- Carries a sealed lamp that lights the way behind a robot.
- Datum: deck's top, below the lamp's mounting face; x forward, y left, mm.
- Lamp: 49 long, 68 g; 36 across its flanges, which lie at x -8 to 0 and -49 to -42, and 32 between them. Its axis is at z 73; it points toward -x from its face at x 0.
- A flat acrylic plate, 40 wide and 3 thick, is bolted to that face, runs down to z 24.5 and needs M3 threads at (y, z) = (0, 47), (-12, 32) and (12, 32).
- Deck holes for M3 screws from below: (-8, -13), (-8, 13) and (16, 0).
- Neighbours on the deck leave y -27 to 23 free.
- Shocks: ten times the lamp's weight.
- Ten a year.

A shock of 0.068 x 9.81 x 10 = 6.7 N at 73 mm gives 0.49 N·m at the deck. The deck's holes are 24 mm apart along the robot, so the screws see about 20 N. Stiffness and easy printing decide the shape, and PETG will do.

The post is 40 mm wide and 15 mm deep. A foot, 24 mm high, runs forward to x 31 over the front screw. Behind, a brow reaches 40 mm back under the lamp. Its underside rises at 45°, so the mast prints upright without support.

The top is hollowed to 36.6 mm diameter, 0.3 mm clear of the lamp's front flange, which lies over the front wall. The brow itself doesn't steady the lamp: it ends 2 mm short of the rear flange, and its rear wall is 2.3 mm clear of the 32 mm barrel. The bolted plate locates the lamp and holds it alone. A shock of 6.7 N at the lamp's middle, 24.5 mm behind the plate, bends the plate with 0.16 N·m. Holes for the lamp's lead and bolts leave 22 mm of its width. Over 22 x 3² / 6 = 33 mm³ that is at most 5 MPa, and acrylic bears over 50.

The post is hollow, but its front wall stays 9 mm thick, because the heat-set inserts for the plate need holes 7 mm deep.

CAD program (build123d, mm):

```python
"""Lamp mast. Its origin is the foot of the face that carries the lamp plate."""

from build123d import *

INSERT_L = {2: 3, 2.5: 4, 3: 4}  # heat-set inserts, in holes of d + 1
MAST_W = 40
MAST_T = 15
MAST_H = 66
MAST_REACH = 40
MAST_FOOT_L, MAST_FOOT_H = 31, 24
MAST_SCREWS = [(-8, -13), (-8, 13), (16, 0)]
LAMP_Z = 73
LAMP_FLANGE_D = 36
LAMP_PLATE_SCREWS = [(0, 47), (-12, 32), (12, 32)]
UP = (0, 0, 1)
DOWN = (0, 0, -1)
FORE = (1, 0, 0)
HIGH = (Align.CENTER, Align.CENTER, Align.MAX)


def seat(point, way=UP):
    """A place on a face, with z pointing out of it."""
    return Location(Plane(point, z_dir=way))


def seats(points, z, way=UP):
    return [seat((x, y, z), way) for x, y in points]


def prism(plane, points, amount, radius=0, both=False, mode=Mode.ADD):
    with BuildSketch(plane) as outline:
        Polygon(*points, align=None)
        if radius:
            fillet(outline.vertices(), radius)
    extrude(outline.sketch, amount=amount, dir=plane.z_dir, both=both, mode=mode)


def boss(places, d, depth, mode=Mode.ADD):
    with Locations(*places):
        Cylinder(d / 2, depth, align=HIGH, mode=mode)


def bore(places, d, depth):
    boss(places, d, depth, Mode.SUBTRACT)


def insert_holes(places, size, depth=None):
    bore(places, size + 1, depth or INSERT_L[size] + size)


def lamp_plate_seats(x):
    return [seat((x, y, z), FORE) for y, z in LAMP_PLATE_SCREWS]


brow = MAST_H - 10
with BuildPart() as mast:
    with BuildSketch(Plane.XZ) as side:
        Polygon((-MAST_T, 0), (MAST_FOOT_L, 0), (MAST_FOOT_L, MAST_FOOT_H), (0, MAST_FOOT_H), (0, MAST_H),
                (-MAST_REACH, MAST_H), (-MAST_REACH, brow),
                (-MAST_T, brow - MAST_REACH + MAST_T), align=None)
        fillet(side.vertices().group_by(Axis.X)[-1].sort_by(Axis.Y)[-1], MAST_FOOT_H - 4)
    extrude(amount=MAST_W / 2, both=True)
    bore([seat((0, 0, LAMP_Z), FORE)], LAMP_FLANGE_D + 0.6, MAST_REACH)  # the lamp's cradle
    prism(Plane.XZ, [(-MAST_T + 6, 9), (-MAST_T + 6, MAST_H), (-MAST_REACH + 3, MAST_H), (-MAST_REACH + 3, brow),
                     (-MAST_T + 2, brow - MAST_REACH + MAST_T + 1), (-MAST_T + 2, 9)],
          MAST_W / 2 - 3, both=True, mode=Mode.SUBTRACT)
    insert_holes(lamp_plate_seats(0), 3)
    insert_holes(seats(MAST_SCREWS, 0, DOWN), 3)

result = mast.part
```
